Each of two battery straps on a drone needs a buckle to be drawn tight through. The webbing is 20 mm wide and 1.5 mm thick. One end is sewn in an eye round one side of the buckle; the other passes through, turns back and closes on itself with hook and loop. The buckle lies flat against the side of the pack and takes about 50 N when the strap is pulled tight by hand. Gloved crews use it outdoors at every battery change. 20,000 a year are required.

The job is a closed loop with two parallel bars and no moving part. A rectangle bent from 3 mm stainless wire does it: 304 doesn't rust and needs no coating that webbing would rub off.

On the wire's centre line it is 27 × 19 mm, so the opening is 24 × 16 mm. The 20 mm webbing has 2 mm to spare at each side, and there is height for the sewn eye and the returning turn. The corners have a 4.5 mm radius, so the webbing's edges just reach the bends.

The wire's ends meet in the middle of one long bar with a 0.4 mm gap, and they aren't welded. The sewn eye covers the gap, so the ends can't catch the strap or a glove. Each half of that bar then works as a cantilever: 25 N × 8.5 mm / 2.65 mm³ = 80 MPa, well under the yield of 304.

CAD program (CadQuery, mm):

```python
"""Buckle. A wire ring; its ends meet inside the strap's sewn eye."""

import cadquery as cq

BUCKLE_WIRE, BUCKLE_W, BUCKLE_H, BUCKLE_R, BUCKLE_GAP = 3, 27, 19, 4.5, 0.4

w, h = BUCKLE_W / 2, BUCKLE_H / 2
path = (
    cq.Workplane("XY")
    .moveTo(BUCKLE_GAP / 2, -h)
    .lineTo(w - BUCKLE_R, -h)
    .tangentArcPoint((w, -h + BUCKLE_R), relative=False)
    .lineTo(w, h - BUCKLE_R)
    .tangentArcPoint((w - BUCKLE_R, h), relative=False)
    .lineTo(-w + BUCKLE_R, h)
    .tangentArcPoint((-w, h - BUCKLE_R), relative=False)
    .lineTo(-w, -h + BUCKLE_R)
    .tangentArcPoint((-w + BUCKLE_R, -h), relative=False)
    .lineTo(-BUCKLE_GAP / 2, -h)
    .wire()
)

result = (
    cq.Workplane("YZ", origin=(BUCKLE_GAP / 2, -h, 0))
    .circle(BUCKLE_WIRE / 2)
    .sweep(path)
)
```
